Behind the connector plate of a robot's base, a small shelf holds the encoder battery and its circuit board, under 0.2 kg together, and comes out with the plate. Take as datum the point midway between the two M4 screws, 52 mm apart, on the plate's inner face: the board and battery rest 42 mm below it, with M3 fixing points 23 and 57 mm from the plate at ±27 mm sideways for the board, and 86 mm from it at ±35 mm for the battery. The shelf must pass an opening that reaches 36 mm above the datum, 70 mm below and 48 mm to one side, and stay within 44 mm to the other, where a socket begins; the yearly need is 400.

An L-shaped bracket does the whole job: one leg on the plate, one under the battery. I laser-cut it from 2 mm steel DC01, bend it once at 2 mm inside radius, and zinc it.

- It is 84 mm wide, which leaves at least 2 mm free at each side.
- The level leg reaches 106 mm from the plate, 20 mm past the battery's fixing points.
- The upright is 64 mm high overall, with two 4.5 mm holes for the M4 screws.
- Six 4.2 mm holes take pressed M3 standoffs 8 mm long. They stand 6 mm above the sheet and keep the board's solder joints off the steel.

With so little weight on it, the shelf needs no ribs or side flanges.

The part in build123d (millimetres):

```python
"""Battery shelf, in the coordinates of the robot's base: the brief's datum lies at (378, -58, 84), x points out through the plate and z up."""

import math
from typing import NamedTuple
from build123d import *

METRIC = {3: (0.5, 3.4, 5.5, 2.5, 6.5), 4: (0.7, 4.5, 7, 3, 8), 5: (0.8, 5.5, 8.5, 4, 10), 6: (1, 6.6, 10, 5, 11), 8: (1.25, 9, 13, 6, 15),
          10: (1.5, 11, 16, 8, 18), 12: (1.75, 13.5, 18, 10, 20), 16: (2, 17.5, 24, 14, 26), 20: (1.5, 20.5)}      # M20 is a fine thread


class Holes(NamedTuple):
    """Drilled holes; kind is "drill", "tap" (d is the thread), "ream", "flat" (a spot face or counterbore) or "dimple" (it ends in the drill's point)."""
    name: str
    way: str
    level: float
    points: list
    d: float
    depth: float
    kind: str = "drill"


class Bolts(NamedTuple):
    """ISO 4762 screws through a thickness "grip" into the face at "level"; their heads look toward "way"."""
    name: str
    way: str
    level: float
    points: list
    m: int
    length: float
    grip: float

    def above(self, height):
        return self.level + (height if self.way[0] == "+" else -height)

    @property
    def back(self):
        return ("-" if self.way[0] == "+" else "+") + self.way[1]

    def tapped(self, more=0):
        return Holes(self.name, self.way, self.level, self.points, self.m, math.ceil(self.length - self.grip + 2 * METRIC[self.m][0]) + more, "tap")

    def clear(self, more=1):
        return Holes(self.name, self.back, self.level, self.points, METRIC[self.m][1], self.grip + more)

    def seats(self, depth, d=None):
        return Holes(self.name, self.way, self.above(self.grip + depth), self.points, d or METRIC[self.m][4], depth, "flat")

    def heads(self):
        return [spot(self.way, self.above(self.grip), *p) for p in self.points]


def grid(us, vs):
    return [(u, v) for u in us for v in vs]


def spot(way, level, u=0, v=0):
    """The place at (u, v) on that level, its z toward "way"."""
    sign = 1 if way[0] == "+" else -1
    at, x_dir, z_dir = {"X": ((level, u, v), (0, 1, 0), (sign, 0, 0)), "Y": ((u, level, v), (1, 0, 0), (0, sign, 0)), "Z": ((u, v, level), (1, 0, 0), (0, 0, sign))}[way[1]]
    return Plane(at, x_dir, z_dir).location


BASE_BACK = 378
STANDOFF = (3, 4.2, 8)
SHELF_T = 2
SHELF_Z = 34
SHELF_Y = -58
SHELF_BOLTS = Bolts("shelf screws", "-X", BASE_BACK, grid((SHELF_Y - 26, SHELF_Y + 26), (SHELF_Z + 50,)), 4, 6, SHELF_T)
BOARD_AT = (338, SHELF_Y)
BOARD_T = 1.6
BOARD_Z = SHELF_Z + STANDOFF[2]
BOARD_HOLES = grid((-17, 17), (-27, 27))
BOARD_BOLTS = Bolts("board screws", "+Z", BOARD_Z, [(BOARD_AT[0] + u, BOARD_AT[1] + v) for u, v in BOARD_HOLES], 3, 8, BOARD_T)
BATTERY_AT = (292, SHELF_Y)
BATTERY_BOLTS = Bolts("battery screws", "+Z", BOARD_Z, [(BATTERY_AT[0], BATTERY_AT[1] + v) for v in (-35, 35)], 3, 8, 2)
SHELF_STANDOFFS = BOARD_BOLTS.points + BATTERY_BOLTS.points


def outline(points=(), circles=(), boxes=(), r=0):
    """A sketch of a polygon, circles (u, v, radius) and boxes (u0, v0, u1, v1) in one, its corners rounded to r."""
    with BuildSketch() as sketch:
        if points:
            turn = sum(a[0] * b[1] - a[1] * b[0] for a, b in zip(points, [*points[1:], points[0]]))
            Polygon(*(points if turn > 0 else points[::-1]), align=None)
        for u, v, radius in circles:
            with Locations((u, v)):
                Circle(radius)
        for u0, v0, u1, v1 in boxes:
            with Locations(((u0 + u1) / 2, (v0 + v1) / 2)):
                Rectangle(u1 - u0, v1 - v0)
        if r:
            fillet([v for v in sketch.vertices() if is_corner(sketch.edges(), Vector(v))], r)
    return sketch.sketch


def is_corner(edges, at):
    ways = [e % t for e in edges for t in (0, 1) if ((e @ t) - at).length < 1e-5]
    return len(ways) == 2 and ways[0].cross(ways[1]).length > 0.02


def pierced(shape, *holes):
    """The sketch less round holes (points, diameter) and other sketches."""
    with BuildSketch() as sketch:
        add(shape)
        for hole in holes:
            if isinstance(hole, tuple):
                with Locations(*hole[0]):
                    Circle(hole[1] / 2, mode=Mode.SUBTRACT)
            else:
                add(hole, mode=Mode.SUBTRACT)
    return sketch.sketch


class Flange(NamedTuple):
    edge: tuple      # the middle of the edge
    outward: float
    width: float
    angle: float
    shape: Sketch


class Bent(NamedTuple):
    place: Location
    t: float
    radius: float
    base: Sketch
    flanges: list


def leg(length, width, *holes):
    return pierced(outline(boxes=[(0, -width / 2, length, width / 2)]), *holes)


def shelf_sheet():
    y, edge = BOARD_AT[1], BASE_BACK - 2 * SHELF_T
    upright = leg(60, 84, ([(z - SHELF_Z - 2 * SHELF_T, v - y) for v, z in SHELF_BOLTS.points], 4.5))
    return Bent(Pos(0, 0, SHELF_Z), SHELF_T, SHELF_T, pierced(outline(boxes=[(272, y - 42, edge, y + 42)]), (SHELF_STANDOFFS, STANDOFF[1])), [Flange((edge, y), 0, 84, 90, upright)])


sheet = shelf_sheet()

t, r = sheet.t, sheet.radius
with BuildPart() as flat:
    extrude(sheet.base, t, (0, 0, 1))
    for flange in sheet.flanges:
        edge, pivot = Pos(*flange.edge) * Rot(0, 0, flange.outward), t + r if flange.angle > 0 else -r
        hinge = Axis((0, 0, pivot), (0, -1 if flange.angle > 0 else 1, 0))
        cut_face = Plane.YZ * outline(boxes=[(-flange.width / 2, 0, flange.width / 2, t)])
        add(edge * revolve(cut_face, hinge, abs(flange.angle), mode=Mode.PRIVATE))
        add(edge * extrude(flange.shape, t, (0, 0, 1), mode=Mode.PRIVATE).rotate(hinge, abs(flange.angle)))
with BuildPart() as piece:
    add(sheet.place * flat.part)

result = piece.part
```
